An electronics box of about 2 kg stands on a tubular post, and this part joins the two from inside the box. The post is 31.75 mm across with a 19.05 mm bore, and has six M3 threads, 11 mm deep, on a 12.7 mm radius in its end. It comes up through a 33 mm hole in the box's 1.21 mm floor and ends 1.5 mm above the floor's inner face. The floor has eight 3.4 mm holes on a 40 mm radius. Cables pass down a 19 mm way, inside a plastic liner 18.9 mm across, which hangs in it by a 19.8 mm rim and keeps them off the metal edges. Around the post's axis, other equipment begins at a radius of 48 mm, and a circuit board lies 10.8 mm above the floor. Someone may press on the box's edge, 125 mm out, with 50 N. Five a year, for indoor use.

The press on the edge gives 50 × 0.125 = 6.3 N m. Six screws on a 12.7 mm radius then see about 2 × 6.3 / (6 × 0.0127) = 165 N each, and the eight floor screws about 39 N. M3 carries both.

A disc of 4.76 mm 6061 plate is enough. Laser cutting gives the outline, and the seat and holes are milled in one clamping. At 92 mm across, the disc spreads the load on the thin floor and stays 2 mm clear of the equipment. A seat 1.5 mm deep and 31.8 mm wide centres the post, so the screws don't have to. The floor holes are M3 threads through the full plate, so the box is screwed on from below without loose nuts. Post screws go in from above; their 3 mm heads stay below the circuit board's level.

CAD program (build123d, mm):

```python
"""Post flange, drawn upside down: the post's seat opens at z = T5, on the face that lies on the box's floor."""

from math import cos, radians, sin
from build123d import *

T5 = 4.76
CLEAR = {2.5: 2.9, 3: 3.4, 4: 4.5, 5: 5.5, 6: 6.6}
LEAD_IN = 0.4
POST_D, POST_BORE, RECESS = 31.75, 19.05, 1.5
FLANGE_D = 92
FLANGE_SCREW_R = 40
POST_WAY = 19


def polar(radius, angle):
    return radius * cos(radians(angle)), radius * sin(radians(angle))


def flat(points, z=0):
    return [Pos(x, y, z) for x, y in points]


def circle(count, radius, start=0):
    return [polar(radius, start + 360 * k / count) for k in range(count)]


CENTRE = [(0, 0)]
POST_HOLES = circle(6, (POST_D + POST_BORE) / 4)
FLOOR_HOLES = circle(8, FLANGE_SCREW_R)


def section(*points):
    """Half the section of a round piece, from (diameter, z) points."""
    return Face(Wire.make_polygon([(d / 2, 0, z) for d, z in points]))


def cut(places, *steps):
    """Takes a round hole, from (diameter, depth) points, out of the piece in work."""
    tool = Solid.revolve(section((0, 0), *[(d, -depth) for d, depth in steps]), 360, Axis.Z)
    with Locations(*places):
        add(tool, mode=Mode.SUBTRACT)


def drill(places, d, depth):
    cut(places, (d, 0), (d, depth), (0, depth))


def seat(places, d, depth, blind=False):
    """A reamed or bored fit with its lead-in; a blind one ends in the pilot drill's hole."""
    end = [(d - 0.2, depth), (d - 0.2, depth + 0.5), (0, depth + 0.5 + 0.3 * (d - 0.2))] if blind else [(0, depth)]
    cut(places, (d + 2 * LEAD_IN, 0), (d, LEAD_IN), (d, depth), *end)


def post_socket(thickness):
    seat(flat(CENTRE, thickness), POST_D + 0.05, RECESS)
    drill(flat(CENTRE, thickness), POST_WAY, thickness)
    drill(flat(POST_HOLES, thickness), CLEAR[3], thickness)


with BuildPart() as piece:
    Cylinder(FLANGE_D / 2, T5, align=(Align.CENTER, Align.CENTER, Align.MIN))
    post_socket(T5)
    drill(flat(FLOOR_HOLES, T5), 3, T5)

result = piece.part
```
